Inside the robot's left upper arm a metal half shell carries the elbow drive and a cable. We need the other half, which only closes it: 5,000 a year.

Origin at the centre of the elbow drive's output face, x up the arm, y forward, z along the elbow axis with the drive toward minus.
- The half shells meet at z = -29. The metal one is a 68 mm barrel round the elbow axis, with a neck running up to x = 69. The neck spans y = -38 to 6 at its end.
- That end is closed by a 39 mm disc on the metal half, centred on y = -16, z = -29.
- The drive is 58 mm across and ends at z = -56.5. Leave 4 mm behind it for its cable loop. Its end has four M2 screw points on a 54 mm circle, at 20°, 110°, 200° and 290° from x. Two other screws on that circle, at 65° and 245°, have heads that stand out to z = -58.5. A 10 mm capacitor at x = 4, y = 11 stands out to z = -59.4.
- The shoulder's link turns past at x = 70. Its stop pin stands out to x = 66 and circles the neck, 24.5 mm from the disc's centre at the nearest.
- The pin stops at a lug on the metal half. In front of the neck, from y = 6.4 and x = 65.5 to 69, this lug reaches past the joint plane to z = -36.5.
- The forearm turns round the barrel, 38 mm from the elbow axis. Folded up, it comes to about 1 mm from the neck's front at y = 6.

A loose sleeve slides over this side all day.

The cover carries nothing, so a 2 mm shell of PC-ABS, injection-moulded, is enough.

Its barrel continues the metal half's 68 mm and ends in a cap at z = -63. Inside, that leaves 2 to 3 mm round the drive, 4.5 mm behind it for the cable loop and 1.6 mm over its capacitor. The cap's edge is rounded to 5 mm so that the sleeve glides over it.

The neck runs up to x = 69 and stays open there. It is 40 mm wide inside and wraps round the other half's 39 mm disc, which closes the end.

I fix the cover to the drive itself. Four bosses stand on the drive's end, and long M2 screws pass through them. Each head sits 2.5 mm deep in the cap. This needs no screw posts in the slim neck, and all four screws are driven from one side. The walls lean toward the joint plane, so the mould opens straight along z.

CAD program (FreeCAD, mm):

```python
"""Left upper arm cover."""

import math
import FreeCAD as App
import Part
from FreeCAD import Vector

DRAFT = 1.5
LEAN = math.tan(math.radians(DRAFT))
CLEAR = {2: 2.4}
ARM_YAW_DOWN = 103
ELBOW_DOWN, ELBOW_AHEAD = 81, 16
JOINT_GAP = 1
GEAR_LENGTH, PARTITION, STATOR_LENGTH = 14, 2, 20
LID_HEIGHT = 6

# the medium drive, with the levels that follow from stacking its parts
drive_d, plate, stator_d, roller_width = 58, 3.5, 50, 5
z_seat = -JOINT_GAP - plate
z_roller = z_seat - 1.5
z_shoulder = z_roller - roller_width
z_gear = z_shoulder - 0.5
z_partition = z_gear - GEAR_LENGTH
z_stator = z_partition - PARTITION - 0.5
z_rear = z_stator - STATOR_LENGTH - 2.5
z_lid = z_rear - LID_HEIGHT
rim_circle = (drive_d + stator_d) / 2

FLANGE_DRAFT = 0.6
ARM_FACE = 29
ARM_YAW_FACE = 115
barrel_radius, z_cap, skin = 34, -63, 2
x_end, y_end, level = ARM_YAW_DOWN + ELBOW_DOWN - ARM_YAW_FACE, -ELBOW_AHEAD, -ARM_FACE
clock = -25
nose = 8
arm_rows = [(-14, -24, -2, -50, -12, 3, -29), (10, -37, 4, -61, -7, (2.5, 4), -29), (34, -40, 6, -61, -6, (2.5, 4), -29),
            (58, -38, 6, -51, -7, 2.1, -29), (73, -38, 6, -51, -7, 2.1, -29)]


def spline(points, start, end):
    """A cubic curve through the points at unit steps, with the given derivatives at its ends."""
    last = len(points) - 1
    slopes = [start] + [Vector() for k in range(last - 1)] + [end]
    for sweep in range(40):
        for k in range(1, last):
            slopes[k] = ((points[k + 1] - points[k - 1]) * 3 - slopes[k - 1] - slopes[k + 1]) * 0.25
    poles = [points[0], points[0] + start * (1 / 3)]
    for k in range(1, last):
        poles.append(points[k] * 2 - points[k + 1] + (slopes[k] * 2 + slopes[k + 1]) * (1 / 3))
    poles += [points[-1] - end * (1 / 3), points[-1]]
    curve = Part.BSplineCurve()
    curve.buildFromPolesMultsKnots(poles, [4] + [1] * (last - 1) + [4], [float(k) for k in range(last + 1)], False, 3)
    return curve.toShape()


def loft_section(x, y0, y1, z0, z1, n, mid, slope):
    """The lower half of the outline across X at x: y0 to y1 wide at height mid, down to z0. n: 2 an ellipse, 3 full, 6 nearly square; (above, below) if they differ. It leans in from mid by slope, the draft."""
    y, half = (y0 + y1) / 2, (y1 - y0) / 2
    high, power = z0 - mid, n[1]
    lean = min(slope * abs(high), 0.6 * half)
    fine = []
    for k in range(401):
        t = k * math.pi / 400
        r = abs(math.sin(t)) ** (2 / power) if 0 < k < 400 else 0
        fine.append(Vector(x, y + (half - lean * r) * math.copysign(abs(math.cos(t)) ** (2 / power), math.cos(t)), mid + high * r))
    run = [0]
    for a, b in zip(fine, fine[1:]):
        run.append(run[-1] + (b - a).Length)
    points = [fine[0]]
    for k in range(1, 12):
        s = run[-1] * k / 12
        i = next(i for i in range(400) if run[i + 1] > s)
        points.append(fine[i] + (fine[i + 1] - fine[i]) * ((s - run[i]) / (run[i + 1] - run[i])))
    points.append(fine[-1])
    ways = [Vector(0, -lean, way * high).normalize() * (run[-1] / 12) for way in (1, -1)]
    return Part.Wire([spline(points, *ways), Part.makeLine(Vector(x, y0, mid), Vector(x, y1, mid))])


def rounded(s, depth):
    """Rows that close the end s over depth with a dome."""
    x, y0, y1, z0, z1, n, mid = s
    y, out = (y0 + y1) / 2, []
    for f in (0.12, 0.2, 0.3, 0.4, 0.5, 0.6, 0.7, 0.8, 0.87, 0.93, 0.97, 0.99, 1):
        out.append((x + depth * (1 - math.sqrt(1 - f * f)), y + (y0 - y) * f, y + (y1 - y) * f, mid + (z0 - mid) * f, mid + (z1 - mid) * f, n, mid))
    return out


def even(rows):
    """Rows at even steps, on curves that pass through the given ones and never overshoot them: a loft through uneven sections bulges."""
    flat = [(*r[:5], *(r[5] if isinstance(r[5], tuple) else (r[5], r[5])), r[6]) for r in rows]
    steps = [math.hypot(b[0] - a[0], max(abs(v - u) for u, v in zip(a[1:5], b[1:5]))) for a, b in zip(flat, flat[1:])]
    rates = [[(v - u) / h for u, v in zip(a, b)] for a, b, h in zip(flat, flat[1:], steps)]
    slopes = [rates[0], *([2 * p * q / (p + q) if p * q > 0 else 0 for p, q in zip(a, b)] for a, b in zip(rates, rates[1:])), rates[-1]]
    out, count = [], min(max(round(sum(steps) / 15), 20), 40)
    for i in range(count):
        s, k = i * sum(steps) / (count - 1), 0
        while k < len(steps) - 1 and s > steps[k]:
            s, k = s - steps[k], k + 1
        t, h = s / steps[k], steps[k]
        r = [(1 + 2 * t) * (1 - t) ** 2 * a + t * (1 - t) ** 2 * h * p + t * t * (3 - 2 * t) * b + t * t * (t - 1) * h * q
             for a, b, p, q in zip(flat[k], flat[k + 1], slopes[k], slopes[k + 1])]
        out.append((*r[:5], (r[5], r[6]), r[7]))
    return out


def laid(rows, wall):
    def slope(k, i):
        a, b = rows[max(k - 1, 0)], rows[min(k + 1, len(rows) - 1)]
        return (b[i] - a[i]) / (b[0] - a[0])

    inner = [(r[0], *(r[i] + wall * math.hypot(1, slope(k, i)) * (1 if i % 2 else -1) for i in range(1, 5)), *r[5:])
             for k, r in enumerate(rows)]
    first, last = inner[0], inner[-1]
    first = (first[0] + wall, *first[1:])
    last = (last[0] + (1 if wall else 0), *last[1:])
    return even(rounded(first, max(nose - wall, 1)) + inner[1:-1] + [last])


def body(rows, wall=0.0):
    """The lower half of a smooth solid along X through rows (x, y0, y1, z0, z1, n, mid), with a dome at its start.
    With wall: the room inside, which runs past the open end and reaches 1 past mid."""
    rows = [(*r[:6], r[6] + (1 if wall else 0)) for r in laid(rows, wall)]
    near = [(rows[max(k - 1, 0)], rows[min(k + 1, len(rows) - 1)]) for k in range(len(rows))]
    steep = [min(math.hypot(1, max(abs(b[1] - a[1]), abs(b[2] - a[2])) / (b[0] - a[0])), 4) for a, b in near]
    loft = Part.makeLoft([loft_section(*r, LEAN * s) for r, s in zip(rows, steep)], True, False, False, 8)
    # the parting face becomes a true plane
    faces = sorted(loft.Faces, key=lambda f: f.CenterOfMass.z)
    edges = [e.Curve.toShape(e.FirstParameter, e.LastParameter) for e in faces[-1].OuterWire.OrderedEdges]
    top = Part.Face(Part.Wire(edges))
    shell = Part.makeShell(faces[:-1] + [top])
    shell.sewShape()
    return Part.makeSolid(shell)


def peg(x, y, d, z0, z1, lean=LEAN):
    """A round boss or core pin: d across at its tip z0, widening with draft to z1."""
    height = abs(z1 - z0)
    return Part.makeCone(d / 2, d / 2 + lean * height, height, Vector(x, y, z0), Vector(0, 0, z1 - z0))


def well(x, y, screw, floor, bottom, top):
    """The recess for a screw's head, with the hole for its shank."""
    return [peg(x, y, 2 * screw + 0.5, floor, top), peg(x, y, CLEAR[screw], bottom, floor, 0.7 * LEAN)]


def past_face():
    """All that lies past the flange's face, which has draft from the parting."""
    slope = math.tan(math.radians(FLANGE_DRAFT))
    y = y_end - 200
    points = [Vector(x_end + slope * 50, y, level + 50), Vector(x_end + 400, y, level + 50),
              Vector(x_end + 400, y, level - 150), Vector(x_end - slope * 150, y, level - 150)]
    return Part.Face(Part.makePolygon(points + points[:1])).extrude(Vector(0, 400, 0))


def barrel(r, z0, z1, rounding):
    cone = peg(0, 0, 2 * (r - LEAN * abs(z1 - level)), z1, z0).rotated(Vector(0, 0, 0), Vector(0, 0, 1), 20)
    return cone.makeFillet(rounding, [e for e in cone.Edges if abs(e.CenterOfMass.z - z1) < 1e-3])


def make_left_upper_arm_cover():
    edge = 5
    outer = body(arm_rows).fuse(barrel(barrel_radius, level, z_cap, edge)).removeSplitter()
    room = body(arm_rows, skin).fuse(barrel(barrel_radius - skin, level + 1, z_cap + skin, max(edge - skin, 1))).removeSplitter()
    outer = outer.cut(past_face())

    # Four bosses that stand on the drive's rear cover, and are screwed through it to the housing.
    for k in range(4):
        angle = math.radians(45 + clock + 90 * k)
        x, y = rim_circle / 2 * math.cos(angle), rim_circle / 2 * math.sin(angle)
        for cutter in well(x, y, 2, z_lid - 4, z_lid, z_cap - 9):
            outer = outer.cut(cutter)
        room = room.cut(peg(x, y, 7, z_lid, z_cap - 9))
    return outer.cut(room)


result = make_left_upper_arm_cover()
Part.show(result)
```
